Design the sliding spool of a balanced air valve. Datum: mid-height of the body, z towards the knob, knob in. It then moves 4 mm up.

- Bore 8 mm, z = -21 to 18.6, with 4 mm wide chambers at -9.7, 0 and 9.7. Between them are throats, straight from 3.4 to 6.3 either side of the middle, with a 2 mm radius leading in at each end. Knob in, the lower two chambers join; knob out, the upper two.
- Four seals, 4.3 inside, 8.1 outside, 1.1 wide; one PTFE guide ring, 8 x 4.9 x 2.5.
- Stops: a boss at z = -22.5; a roof at 33.3, above a 9.7 mm counterbore.
- Stem guide 8 mm, z = 33.3 to 40.
- A 4 mm ball pressing radially at 25.75 with 11 to 16 N must latch both ends.
- An M6 lock nut, 5.2 high, seats at 42.3, with a knob above it that has 10 mm of thread.

Loads: 300 N along z; 100 N sideways at z = 60.8, knob in.

Stainless 420 resists damp air and can be hardened where the ball runs. It is turned from bar, the ridge induction hardened and the stem ground.

From the spool's middle the seals sit at ±6.8 and ±15.5, so one throat shuts before the other opens and the outer pair never leaves plain bore. Their 4.6 mm grooves stretch the rings 7%. Lands of 7.5 mm clear the bore by 0.25, and 5 mm waists let air past.

The latch is a rounded ridge, 7.9 mm across, with 40 degree flanks. It is centred on the stroke, so the ball rests on a flank at either end and presses the spool on its stop. A 9.4 mm flange meets the roof.

The guide ring near the foot and the 7.95 mm stem take side load. Knob out, the top seal groove sees 53 N × 33.6 mm / 9.6 mm³, about 190 MPa.

The part in CadQuery (millimetres):

```python
"""Spool. Its z = 0 is the middle between the seals, 2 below the body's mid-height with the knob in."""

from math import radians, tan
import cadquery as cq

EDGE = 0.3  # broken edges
STROKE = 4
BODY_H = 43
PLATE_H = 8.5
NECK_H = 10
GUIDE_D = 8
FLANGE_ROOM_H = 11.8
DETENT_Z = PLATE_H / 2
FOOT_ROOM_H = 1
GROOVE_D, GROOVE_W = 4.6, 1.3  # stretches the seal by 7%; the bore then squeezes it by 0.15 a side
INNER_SEAL_Z, OUTER_SEAL_Z = 6.8, 15.5  # one throat shuts 0.7 before the other opens
SEALS = [-OUTER_SEAL_Z, -INNER_SEAL_Z, INNER_SEAL_Z, OUTER_SEAL_Z]
LAND_D, LAND_W, WAIST_D = 7.5, 1.9, 5
RING_GROOVE_D, RING_GROOVE_W, RING_Z = 4.9, 2.5, -18.1  # for the guide ring, the foot's bearing
RIDGE_D, RIDGE_ANGLE, RIDGE_R = 8.2, 40, 0.5  # the ball lies on one of its flanks and presses the spool on a stop
VEE_D, VEE_W = 5.6, 2.9  # the groove on each side: its floor, and how far from the ridge that ends
FLANGE_D = 9.4
STEM_D, STEM_SHOWN = GUIDE_D - 0.05, 2.3
TIP_D = 6
TIP_L = 13
TIP_RELIEF_D, TIP_RELIEF_W, TIP_CHAMFER = 4.6, 1.85, 0.7
CENTRE_DEPTH, CENTRE_ANGLE = 1.8, 60  # centre hole in the tip
SPOOL_FOOT = -BODY_H / 2 - FOOT_ROOM_H + STROKE / 2
SPOOL_TOP_FACE = BODY_H / 2 + STROKE / 2  # where the body ends, with the knob pushed
SPOOL_RIDGE = SPOOL_TOP_FACE + DETENT_Z - STROKE / 2
SPOOL_FLANGE = SPOOL_TOP_FACE + FLANGE_ROOM_H - STROKE
SPOOL_SHOULDER = SPOOL_TOP_FACE + PLATE_H + NECK_H + STEM_SHOWN


def spool_profile():
    """Radius and height along the spool, from its foot up, without its square grooves and the ridge's radius."""
    land, waist, vee, flange, stem, tip = (d / 2 for d in (LAND_D, WAIST_D, VEE_D, FLANGE_D, STEM_D, TIP_D))
    points = [(land - EDGE, SPOOL_FOOT), (land, SPOOL_FOOT + EDGE)]
    for below, above in zip(SEALS, SEALS[1:]):
        low, high = below + LAND_W / 2, above - LAND_W / 2
        points += [(land, low), (waist, low + land - waist), (waist, high - land + waist), (land, high)]
    low, high, flank = SPOOL_RIDGE - VEE_W, SPOOL_RIDGE + VEE_W, (RIDGE_D / 2 - vee) / tan(radians(RIDGE_ANGLE))
    points += [(land, low - land + vee), (vee, low), (vee, SPOOL_RIDGE - flank), (RIDGE_D / 2, SPOOL_RIDGE), (vee, SPOOL_RIDGE + flank), (vee, high)]
    points += [(flange, high + flange - vee), (flange, SPOOL_FLANGE), (stem, SPOOL_FLANGE)]
    end = SPOOL_SHOULDER + TIP_L
    return points + [(stem, SPOOL_SHOULDER - EDGE), (stem - EDGE, SPOOL_SHOULDER), (tip, SPOOL_SHOULDER), (tip, end - TIP_CHAMFER), (tip - TIP_CHAMFER, end)]


def about_axis(points):
    """Closes a profile on the z axis."""
    foot = (0, points[0][1])
    return [foot, *points, (0, points[-1][1]), foot]


outline = (
    cq.Sketch()
    .polygon(about_axis(spool_profile()))
    .vertices(cq.selectors.NearestToPointSelector((RIDGE_D / 2, SPOOL_RIDGE, 0)))
    .fillet(RIDGE_R)
    .reset()
    .push([((GROOVE_D + LAND_D) / 2, z) for z in SEALS])
    .rect(LAND_D, GROOVE_W, mode="s")
    .reset()
    .push([((RING_GROOVE_D + LAND_D) / 2, RING_Z)])
    .rect(LAND_D, RING_GROOVE_W, mode="s")
    .reset()
    .push([((TIP_RELIEF_D + TIP_D) / 2, SPOOL_SHOULDER + TIP_RELIEF_W / 2)])
    .rect(TIP_D, TIP_RELIEF_W, mode="s")
    .reset()
)

centre_hole = cq.Solid.makeCone(
    CENTRE_DEPTH * tan(radians(CENTRE_ANGLE / 2)),
    0,
    CENTRE_DEPTH,
    pnt=cq.Vector(0, 0, SPOOL_SHOULDER + TIP_L),
    dir=cq.Vector(0, 0, -1),
)

spool = (
    cq.Workplane("XZ")
    .placeSketch(outline)
    .revolve(360, (0, 0, 0), (0, 1, 0))
    .cut(cq.Workplane(obj=centre_hole))
)

result = spool
```
